A plastic track wheel turns on two ball bearings, and a through bolt clamps their inner rings. This part keeps the rings apart.

- The wheel is 49.4 mm long. Each end has a bearing seat 5.2 mm deep, and a 7.2 mm bore joins them.
- Bearings: 4 x 13 x 5 mm, inner ring 6.9 mm outside, outer faces level with the wheel's ends.
- Bolt: M4, clamped with about 500 N.
- The wheel must turn freely with the bolt tight.
- The bearings must not be pressed against the plastic shoulders.
- Eighty a year.

With the bearings level with the wheel's ends, their inner faces are 49.4 - 2 × 5 = 39.4 mm apart, and that is the length. The seats' shoulders are only 39.0 mm apart, so each bearing stands 0.2 mm clear and inside the wheel the bolt clamps nothing but metal.

The outside is 6.5 mm: smaller than the inner ring, so it cannot rub on the bearing's shield, and 0.35 mm clear all round in the wheel's bore. The bore is 4.1 mm for the bolt.

I turn it from aluminium bar, drill it through and face both ends, because the length and square ends are what matter. The bore's edges get 0.4 mm chamfers to guide the bolt, the outer edges 0.2 mm. About 10 mm² of end face is left, which at 500 N carries 48 MPa, far below the alloy's yield.

CAD program (build123d, mm):

```python
"""Bearing sleeve."""

from build123d import *

LEAD_IN = 0.4
BEARING_W = 5
LINK_GAP = 0.3
HORN_Y = 25
WHEEL_W = 2 * (HORN_Y - LINK_GAP)
SLEEVE_D = 6.5
SLEEVE_BORE = 4.1
SLEEVE_L, SLEEVE_EDGE = WHEEL_W - 2 * BEARING_W, 0.2


def turned(outline):
    """A half section of (radius, z) points, ready to revolve about z."""
    with BuildSketch(Plane.XZ) as half:
        Polygon(*outline, align=None)
    return half.sketch


def ring_outline(bore, outside, length, edge):
    return [(bore / 2, 0), (outside / 2 - edge, 0), (outside / 2, edge), (outside / 2, length - edge), (outside / 2 - edge, length), (bore / 2, length)]


with BuildPart() as sleeve:
    revolve(turned(ring_outline(SLEEVE_BORE, SLEEVE_D, SLEEVE_L, SLEEVE_EDGE)), Axis.Z)
    chamfer(sleeve.edges().filter_by(GeomType.CIRCLE).group_by(SortBy.RADIUS)[0], LEAD_IN)

result = sleeve.part
```
